- Carries the motor, circuit board and home switch that turn a camera.
- Datum: the pan axis, x toward the motor.
- Above: a bearing housing, 46 mm across, with four M3 threads on a 39 mm circle at 45° to x. A 23 mm shaft turns through the middle.
- Motor: 35.2 mm square, 140 g, standing on top with its shaft down at x = 43.3. It has a 22 mm pilot and M3 threads on a 26 mm square. The shaft must move ±0.4 mm to tension a belt that pulls up to 16 N.
- Board: on four pressed standoffs, 4.2 mm across, at (−2, ±33) and (−54, ±14).
- Switch: thread M5 × 0.5, at (19, −31); its height is adjusted by turning.
- Surrounding cover: 75 mm inside radius.
- Sheltered, but damp with ammonia. 100 a year.

All the neighbours bolt to one level, so a flat plate does the job. It is laser-cut from 5052, which stands damp well. Only the standoff holes and the switch's thread are drilled afterwards.

The motor's outer screws set the size. Their slots reach 60 mm from the axis, so a diameter of 128 mm leaves 4 mm of metal outside them and 11 mm to the cover. Two sides are cut flat, 84 mm apart.

The pilot and the four motor screws have slots with 1 mm of travel. The shaft moves ±0.5 mm, and the pilot's slot guides it straight along x.

The middle hole is 27 mm, 2 mm clear of the shaft all round. At 4 mm thick, the plate gives the switch eight turns of its fine thread. The belt's 16 N and the motor's 1.4 N hardly load it.

The model, in CadQuery:

```python
"""Pan plate."""

import math
import cadquery as cq

SIDES = (-1, 1)
CLEAR = {2: 2.4, 2.5: 2.9, 3: 3.4, 4: 4.5, 5: 5.5, 6: 6.6, 8: 9}
STANDOFF_D = 4.2
TENSION = 2
HOUSING_SCREW_R = 19.5
SHOULDER_D = 23
PAN_PLATE_D = 128
PAN_PLATE_W = 84
PAN_PLATE_T = 4
PAN_SPAN = 43.3
NEMA14 = (35.2, 28, 26, 3, 4.5)
NEMA_PILOT = 22
PTZ_HOLES = [(x, s * y) for x, y in ((-2, 33), (-54, 14)) for s in SIDES]
PAN_HOME = (19, -31)

# Half the length of the straight sides, before the corners are rounded
flat = math.sqrt((PAN_PLATE_D / 2) ** 2 - (PAN_PLATE_W / 2) ** 2)

plate = (
    cq.Workplane("XY")
    .moveTo(-flat, -PAN_PLATE_W / 2)
    .lineTo(flat, -PAN_PLATE_W / 2)
    .threePointArc((PAN_PLATE_D / 2, 0), (flat, PAN_PLATE_W / 2))
    .lineTo(-flat, PAN_PLATE_W / 2)
    .threePointArc((-PAN_PLATE_D / 2, 0), (-flat, -PAN_PLATE_W / 2))
    .close()
    .extrude(PAN_PLATE_T)
    .edges("|Z")
    .fillet(5)
)

result = (
    plate.faces(">Z")
    .workplane(origin=(0, 0, PAN_PLATE_T))
    .hole(SHOULDER_D + 4)
    .polarArray(HOUSING_SCREW_R, 45, 360, 4)
    .hole(CLEAR[3])
    .pushPoints(PTZ_HOLES)
    .hole(STANDOFF_D)
    .pushPoints([PAN_HOME])
    .hole(5)
    # The motor slides in its slots to tension the belt
    .center(PAN_SPAN, 0)
    .slot2D(TENSION / 2 + NEMA_PILOT + 0.3, NEMA_PILOT + 0.3)
    .cutThruAll()
    .rarray(NEMA14[2], NEMA14[2], 2, 2)
    .slot2D(TENSION / 2 + CLEAR[3], CLEAR[3])
    .cutThruAll()
)
```
